This part closes the gas vent of a sealed battery cell and must open once, at 0.4 to 0.8 MPa from below, giving at least 300 mm² without throwing a piece out. It sits in the underside of a 3 mm aluminium lid, in a round-ended seat 38.1 x 26.1 mm and 0.5 mm deep, round a through window of 33 x 21 mm; it must be sealed there, flush with the underside, and stay below the lid's top face. We need 1,000,000 a year.

The tearing pressure depends on a very thin web, so the metal must be soft and even. I stamp the disc from 0.5 mm aluminium 1050-H14 and anneal it after scoring.

The flat rim, 38 x 26 mm, leaves 0.05 mm all round for a laser butt weld. Pressure pushes it onto the ledge round the window, so the weld mainly seals.

Inside the rim the panel steps up 0.5 mm. A V groove 0.4 mm deep, 0.08 mm wide at its root, leaves 0.1 mm of metal. It encloses 26.8 x 14.8 mm, about 350 mm². A 6 mm gap in one long side is the hinge that keeps the flap.

A rib 25 x 4 mm stiffens the flap, with four shallower scores beside it. The top is 1.4 mm above the lid's underside. I expect tearing near 0.57 MPa; burst tests must confirm the groove depth.

CAD program (FreeCAD, mm):

```python
"""Burst disc."""

import math

import FreeCAD as App
import Part
from FreeCAD import Vector

VENT_W, VENT_L = 21, 33
DISC_T, DISC_LAP = 0.5, 2.5
PANEL_INSET, PANEL_H, PANEL_SLOPE = 1, 0.5, 70
RIB_W, RIB_L, RIB_H = 4, 25, 0.4
SCORE_INSET, SCORE_ROOT, SCORE_FLANK, CROSS_Y, CROSS_L, CROSS_H = 3.1, 0.08, 30, 5, 4.4, 0.2
SCORE_H, HINGE_L = 0.4, 6  # the soft 0.1 +-0.01 under the V tears at 0.4 to 0.8 MPa, the hinge keeps the flap


def slot(length, width, z):
    """Wire of a slot along y, at height z."""
    r = width / 2
    c = length / 2 - r
    up = Vector(0, 0, 1)
    return Part.Wire([
        Part.makeLine(Vector(r, -c, z), Vector(r, c, z)),
        Part.makeCircle(r, Vector(0, c, z), up, 0, 180),
        Part.makeLine(Vector(-r, c, z), Vector(-r, -c, z)),
        Part.makeCircle(r, Vector(0, -c, z), up, 180, 360),
    ])


def vent_oval(grow, z):
    return slot(VENT_L + 2 * grow, VENT_W + 2 * grow, z)


def rectangle(x, y, length, width, z):
    """Wire of a rectangle centred on x, y, at height z."""
    a, b = length / 2, width / 2
    return Part.makePolygon([
        Vector(x - a, y - b, z),
        Vector(x + a, y - b, z),
        Vector(x + a, y + b, z),
        Vector(x - a, y + b, z),
        Vector(x - a, y - b, z),
    ])


def loft(bottom, top):
    return Part.makeLoft([bottom, top], True, True)


def disc_face(z):
    """A block whose top is the burst disc's stepped and ribbed face, with the rim at z."""
    block = Part.Face(vent_oval(DISC_LAP, z)).extrude(Vector(0, 0, -z - DISC_T))

    run = PANEL_H * math.tan(math.radians(PANEL_SLOPE))
    panel = loft(vent_oval(-PANEL_INSET, z), vent_oval(-PANEL_INSET - run, z + PANEL_H))

    run = RIB_H * math.tan(math.radians(PANEL_SLOPE))
    rib = loft(
        slot(RIB_L, RIB_W, z + PANEL_H),
        slot(RIB_L - 2 * run, RIB_W - 2 * run, z + PANEL_H + RIB_H),
    )
    return block.fuse(panel).fuse(rib).removeSplitter()


def disc_scores():
    """V grooves: a deep one round the flap, but for its hinge, and four shallow ones beside the rib."""
    face = DISC_T + PANEL_H
    run = SCORE_H * math.tan(math.radians(SCORE_FLANK))
    outer, inner = [
        loft(
            vent_oval(side * SCORE_ROOT / 2 - SCORE_INSET, face - SCORE_H),
            vent_oval(side * (SCORE_ROOT / 2 + run) - SCORE_INSET, face),
        )
        for side in (1, -1)
    ]
    hinge = Part.makeBox(
        SCORE_INSET, HINGE_L, 2 * DISC_T,
        Vector(SCORE_INSET / 2 - VENT_W / 2, -HINGE_L / 2, face - DISC_T),
    )
    groove = outer.cut(inner).cut(hinge)

    run = CROSS_H * math.tan(math.radians(SCORE_FLANK))
    cross_x = ((VENT_W + RIB_W) / 2 - SCORE_INSET) / 2
    crosses = [
        loft(
            rectangle(x, y, CROSS_L, SCORE_ROOT, face - CROSS_H),
            rectangle(x, y, CROSS_L + 2 * run, SCORE_ROOT + 2 * run, face),
        )
        for x in (-cross_x, cross_x)
        for y in (-CROSS_Y, CROSS_Y)
    ]
    return groove.multiFuse(crosses)


disc = disc_face(DISC_T).cut(disc_face(0)).cut(disc_scores())

result = disc.removeSplitter()
Part.show(result)
```
